Five air hoses meet five finger tubes in a small box on the wrist. This is its lower half. Sizes in mm, from the centre of the underside; the tubes run along y.

1. The cover is 64 x 40 and meets it at z = 7.5. Its walls are 1.8 thick.
2. Cover posts of 4.5 end at z = 5.5, at x = ±25.2, y = ±12. Screws 2.2 x 9.5 with 4.2 pan heads, 1.8 high, enter them from below and need 8 of grip.
3. Five tube unions lie at z = 10, at 9 pitch about x = 0. Each has a flange of 7.2, 2 thick at y = 0, with a 3.8 neck 1.4 long on either side. The 5 mm tubes leave at the same height.
4. A hook patch of 38 x 28 is stuck underneath, centred at y = 5.
5. A 20 N tug on the hoses must stop here.
6. 20,000 a year.

The tug decides the inside. Two ribs cross the box at y = ±1.7 and rise to the unions' axis, with notches of 4.1 mm for the necks. The flanges sit between them with 0.2 mm of play on each side, and 20 N is shared as 4 N a union.

The rim at z = 7.5 just meets the undersides of the tubes, which leaves the ports to the cover.

Each screw has a column under its post. A 4.8 mm well goes 4 mm deep, the floor above it is 1.5 mm thick, and the head ends 2.2 mm inside the underside. All four wells lie outside the hook patch.

Four small ribs on the side walls stand 2 mm above the seam, 0.2 mm clear of the cover's walls, and lead it home.

It is injection moulded in ABS with 1.8 mm walls and 1 mm ribs. Everything draws vertically, so no side cores are needed. The flanks of the four small guide ribs stand 7.7 mm from the floor to their tops, and without draft would drag in the mould. So they have 0.5° a side, from 1 mm thick at the top to 1.13 mm at the floor.

CAD program (CadQuery, mm):

```python
"""Box base."""

import math
import cadquery as cq

DRAFT = 1
LEAD_IN = 0.3
BARB_ROOT_D = 3.8
CHANNELS = range(-2, 3)
BOX_W, BOX_L, BOX_H, SEAM_H = 64, 40, 16, 7.5
CORNER_R, EDGE_R = 2.2, 1.2
PORT_PITCH = 9
PORT_H = 10
BOX_WALL, RIB_T, INSIDE_R = 1.8, 1, 0.5
SCREW_X = 25.2
SCREW_Y = 12
SCREW_SEAT = 4
POST_FOOT = 5.5
SCREW_HOLE_D = 2.4
WELL_D = 4.8
WELL_WALL = 1.1
GUIDE_H, GUIDE_W, GUIDE_PLAY, GUIDE_Y = 2, 1.5, 0.2, 5
SADDLE_Y = 1.7
SADDLE_W = 46


def lean(length, angle=DRAFT):
    return length * math.tan(math.radians(angle))


SCREWS = [(sx * SCREW_X, sy * SCREW_Y) for sx in (-1, 1) for sy in (-1, 1)]
PORTS = [k * PORT_PITCH for k in CHANNELS]


def box_body(inset=0.0):
    """The outside of the base, or with an inset the room in it."""
    body = (
        cq.Workplane("XY", origin=(0, 0, SEAM_H))
        .rect(BOX_W - 2 * inset, BOX_L - 2 * inset)
        .extrude(-(SEAM_H - inset), taper=DRAFT)
    )
    body = body.faces("<Z").edges("|Y").fillet(max(CORNER_R - inset, 2 * INSIDE_R))
    return body.faces("<Y or >Y").edges("not >Z").fillet(INSIDE_R if inset else EDGE_R)


def saddle_ribs(start, end):
    """Two ribs across the box, notched for the unions' necks; the unions' flanges lie between them."""
    ribs = (
        cq.Workplane("XY", origin=(0, 0, start))
        .pushPoints([(0, -SADDLE_Y), (0, SADDLE_Y)])
        .rect(SADDLE_W, RIB_T + 2 * lean(end - start, DRAFT / 2))
        .extrude(end - start, taper=DRAFT / 2)
    )
    necks = (
        cq.Workplane("XZ", origin=(0, 0, PORT_H))
        .pushPoints([(x, 0) for x in PORTS])
        .circle(BARB_ROOT_D / 2 + 0.15)
        .extrude(BOX_L / 2, both=True)
    )
    return ribs.cut(necks)


def roots(part, z):
    """The edges at which ribs and posts stand free on a floor."""
    floor = part.faces(cq.selectors.NearestToPointSelector((0, 0, z))).val()
    return [edge for wire in floor.innerWires() for edge in wire.Edges()]


def screw_wells():
    """Room for the screws' heads, from below."""
    return (
        cq.Workplane("XY")
        .pushPoints(SCREWS)
        .circle(WELL_D / 2 + lean(SCREW_SEAT))
        .extrude(SCREW_SEAT, taper=DRAFT)
    )


def guide_rib():
    """Leads the cover home. Its flanks have draft too: it is RIB_T thick at its top, and thicker toward the floor."""
    wall, top = BOX_W / 2 - BOX_WALL, SEAM_H + GUIDE_H
    rib = (
        cq.Workplane("XZ")
        .polyline([
            (wall + RIB_T / 2, BOX_WALL / 2),
            (wall + RIB_T / 2, SEAM_H),
            (wall - GUIDE_PLAY, SEAM_H),
            (wall - GUIDE_PLAY - 2 * LEAD_IN, top),
            (wall - GUIDE_W - LEAD_IN, top),
            (wall - GUIDE_W - 2 * LEAD_IN, BOX_WALL / 2),
        ])
        .close()
        .extrude(RIB_T, both=True)
    )
    flanks = (
        cq.Workplane("XY")
        .center(wall, 0)
        .rect(4 * GUIDE_W, RIB_T + 2 * lean(top, DRAFT / 2))
        .extrude(BOX_H, taper=DRAFT / 2)
    )
    return rib.intersect(flanks)


posts = (
    cq.Workplane("XY", origin=(0, 0, BOX_WALL))
    .pushPoints(SCREWS)
    .circle(WELL_D / 2 + WELL_WALL + lean(POST_FOOT))
    .extrude(POST_FOOT - BOX_WALL, taper=DRAFT)
)
screw_holes = cq.Workplane("XY").pushPoints(SCREWS).circle(SCREW_HOLE_D / 2).extrude(POST_FOOT)

base = box_body().cut(box_body(BOX_WALL)).union(saddle_ribs(BOX_WALL, PORT_H)).union(posts)
base = base.newObject(roots(base, BOX_WALL)).fillet(RIB_T / 4)
base = base.cut(screw_wells()).cut(screw_holes)

guide = guide_rib()
for turn in (0, 180):
    for side in (-1, 1):
        base = base.union(guide.translate((0, side * GUIDE_Y, 0)).rotate((0, 0, 0), (0, 0, 1), turn))

result = base
```
